The sheet floor of an outdoor robot's electronics housing lies on top of two 30 mm aluminium frame tubes, and this part gives one of its M5 screws something to hold in beside a tube. Measured from the tube's axis, the screw comes down from above 28.3 mm to the side, and the floor's underside is level with the tube's top, 15 mm up. One screw may have to carry 150 N, from a blow on the housing's stop button; the place is wet and muddy, and 1,600 are needed a year.

The part is a short bracket between a round tube and a screw, so a flat plate welded to the tube's flank is enough. It is laser-cut from 5 mm 5052-H32, which welds to the tube and resists wet. Its top lies level with the tube's top, where the floor rests on both.

The plate is 28 mm long and 30 wide, with the M5 thread 17 mm from the welded edge. At 150 N the root sees 150 × 17 / (30 × 5² / 6) = 20 MPa, which is low even for metal softened by welding. The 5 mm thickness also gives the thread six turns, so no separate nut is needed under the floor. The two free corners are rounded to 8 mm. The thread is masked when the welded frame is powder coated.

CAD program (FreeCAD, mm):

```python
"""Floor tab. x runs out from the welded edge, z up from the underside; the tube's axis lies at x = -11.3, z = -10."""

import FreeCAD as App
import Part
from FreeCAD import Vector

LUG = 5
TAB_L, TAB_W, TAB_HOLE = 28, 30, 17

tab = Part.makeBox(TAB_L, TAB_W, LUG, Vector(0, -TAB_W / 2, 0))

# Upright edges at the free end
corners = [
    e for e in tab.Edges
    if abs(e.CenterOfMass.x - TAB_L) < 0.01 and abs(e.CenterOfMass.z - LUG / 2) < 0.01
]
tab = tab.makeFillet(8, corners)

hole = Part.makeCylinder(5 / 2, LUG + 2, Vector(TAB_HOLE, 0, -1))

result = tab.cut(hole)
Part.show(result)
```
